- Four of these stand between a folding keyboard stand and the floor; 120,000 are needed a year.
- Each closes the end of a round steel foot tube, 25 mm outside, lying level.
- The tube turns about its own axis by 10.5° each time the stand goes up a step, and the cap turns with it. The stand must sit steadily at all five steps.
- Load: about 130 N on each cap.
- Floors may be varnished wood, tile or carpet: no marks, no sliding, and no steel touching the floor.
- Pushed on by hand, held without glue.

A plain round cap would touch the floor along a line. I give the outer half sixteen flats, 32 mm across. Each is 6.4 mm wide, and at any step one of them lies within about 11° of the floor, so the rubber settles onto it. The corners stand only 0.3 mm higher than the flats, so the stand's height hardly changes. Flat on the floor, 130 N over some 90 mm² is 1.4 MPa.

The tube is held 3.5 mm clear of the floor. The bore is 24.2 mm, 0.8 mm under the tube, and 28 mm deep, with a 3 mm closed end over the sawn edge.

The inner half is a cone that narrows toward the open end. The rubber mould parts where cone and flats meet, so each half draws freely.

CAD program (CadQuery, mm):

```python
"""Foot cap."""

import math

import cadquery as cq

FOOT_D = 25
FOOT_CAP_D = 32
FOOT_CAP_L = 31
CAP_END = 3
CAP_GRIP = 0.8

corner_r = FOOT_CAP_D / 2 / math.cos(math.pi / 16)
corners = [
    (
        corner_r * math.cos(math.radians((i + 0.5) * 360 / 16)),
        corner_r * math.sin(math.radians((i + 0.5) * 360 / 16)),
    )
    for i in range(16)
]

cone = cq.Workplane(
    obj=cq.Solid.makeCone(FOOT_CAP_D / 2 - 1.5, FOOT_CAP_D / 2, FOOT_CAP_L / 2)
)
grip = (
    cq.Workplane("XY", origin=(0, 0, FOOT_CAP_L / 2))
    .polyline(corners)
    .close()
    .extrude(FOOT_CAP_L / 2)
)
bore = cq.Workplane("XY").circle((FOOT_D - CAP_GRIP) / 2).extrude(FOOT_CAP_L - CAP_END)

cap = cone.union(grip).edges(">Z").chamfer(1.5).cut(bore)

result = cap
```
